Background: a beam with a fast-moving tool head stands on two uprights over a machine's deck. This is the left one.

Datum: the middle of its foot on the deck; x toward the machine's middle, y to the rear.
- The beam's underside lies 368 mm over the deck. It has 6.6 mm holes at (5, -9) and (5, 16), and a 6.05 mm hole for a dowel at (5, 3.5).
- The deck has 9 mm holes at (-3, ±44), reached from below, and 6 mm pins at (0, ±20) that stand 7 mm proud. The front pin is round; the rear one is a diamond pin that bears only in x, so the pitch need not be exact.
- On the front edge hangs a pendant holder, with 4.5 mm holes 268 and 306 mm up. On the rear edge a hose clip sits 320 mm up.
- Starting and stopping the head pushes the beam sideways with up to 170 N, shared by both uprights. The top should give less than 0.1 mm.
- Room in x: -23 to +40 mm.
- 200 a year.

Sideways stiffness sets the section. Take the upright as a free-standing post with half of the 170 N at its top. In 6061-T6, 120 x 30 mm, I is 270,000 mm⁴ and the top gives 85 x 368³/(3 x 69,000 x 270,000) = 0.08 mm. At 20 mm thick it would give 0.26 mm.

That is a stock flat bar, so it is sawn and only its ends are milled, to 368 mm. The holes are made in a jig, and the bar is anodised.

- Foot: two M8 threads 19 mm deep at (-3, ±44), and two 6.05 mm holes, 10 mm deep, that slip over the deck's pins.
- Top: two M6 threads 14 mm deep, and between them a 5.97 mm hole that grips the beam's dowel.
- Front edge: two M4 threads for the holder. Rear edge: one for the hose clip. All are 11 mm deep.

The pins set the position, and the screws only clamp.

The part in build123d (millimetres):

```python
"""Left upright."""

from build123d import *

UP = (0, 0, 1)
DOWN = (0, 0, -1)
FRONT = (0, -1, 0)
BACK = (0, 1, 0)
CUT = Mode.SUBTRACT
PITCH = {3: 0.5, 4: 0.7, 5: 0.8, 6: 1, 8: 1.25, 16: 2}
DOWEL_D = 6
DOWEL_SLIP = 6.05
PRESS = 0.03
WIDTH = 900  # of the deck
TUBE = 40
POST_AT = (WIDTH - TUBE) / 2
DECK_Z = 910
COVER_Z = 38
BEAM_H = 88
BEAM_Z = 1322
BEAM_FEET_X = 422
BEAM_FEET_Z = (-13, -38)
GANTRY_Y, UPRIGHT_X, UPRIGHT_T, UPRIGHT_W = -82, 427, 30, 120
BEAM_Y, UPRIGHT_Y, UPRIGHT_H = GANTRY_Y + COVER_Z, GANTRY_Y + UPRIGHT_W / 2, BEAM_Z - BEAM_H / 2 - DECK_Z
UPRIGHT_SCREWS, UPRIGHT_DOWELS = 44, 20
BEAM_DOWEL_Y, BEAM_DOWEL_IN = BEAM_Y - sum(BEAM_FEET_Z) / 2, 11
HOLDER_SCREWS_Z = (1178, 1216)
UPRIGHT_CLIP_Z = 1230  # behind the left upright, where the feed hose's loop starts


def both(half, middle=0):
    return (middle - half, middle + half)


def grid(x, y, z):
    """Every point of these coordinates; each is a number or several."""
    xs, ys, zs = (v if isinstance(v, (tuple, list)) else (v,) for v in (x, y, z))
    return [(a, b, c) for a in xs for b in ys for c in zs]


def facing(points, way=UP):
    """A place at each point, with its z along way."""
    return [Plane(origin=p, z_dir=way).location for p in points]


def block(x, y, z, mode=Mode.ADD):
    with Locations(tuple(sum(v) / 2 for v in (x, y, z))):
        Box(*(abs(v[1] - v[0]) for v in (x, y, z)), mode=mode)


def boss(points, way, d, length, mode=Mode.ADD):
    with Locations(*facing(points, way)):
        Cylinder(d / 2, length, align=(Align.CENTER, Align.CENTER, Align.MIN), mode=mode)


def drill(points, way, d, depth):
    """Holes from points on a face that looks along way."""
    boss(points, -Vector(way), d, depth, CUT)


def tap(points, way, size, depth):
    """Blind threads; the tap drill goes three pitches further."""
    drill(points, way, size, depth)
    drill(points, way, size - PITCH[size], depth + 3 * PITCH[size])


def upright(side):
    """side is 1 on the right, -1 on the left."""
    block(both(UPRIGHT_T / 2), both(UPRIGHT_W / 2), (0, UPRIGHT_H))
    tap(grid(side * (POST_AT - UPRIGHT_X), both(UPRIGHT_SCREWS), 0), DOWN, 8, 19)
    drill(grid(0, both(UPRIGHT_DOWELS), 0), DOWN, DOWEL_SLIP, 10)
    tap(grid(side * (BEAM_FEET_X - UPRIGHT_X), [BEAM_Y - z - UPRIGHT_Y for z in BEAM_FEET_Z], UPRIGHT_H), UP, 6, 14)
    drill([(side * (BEAM_FEET_X - UPRIGHT_X), BEAM_DOWEL_Y - UPRIGHT_Y, UPRIGHT_H)], UP, DOWEL_D - PRESS, BEAM_DOWEL_IN + 1)


with BuildPart() as part:
    upright(-1)
    tap(grid(0, -UPRIGHT_W / 2, [z - DECK_Z for z in HOLDER_SCREWS_Z]), FRONT, 4, 11)
    tap([(0, UPRIGHT_W / 2, UPRIGHT_CLIP_Z - DECK_Z)], BACK, 4, 11)

result = part.part
```
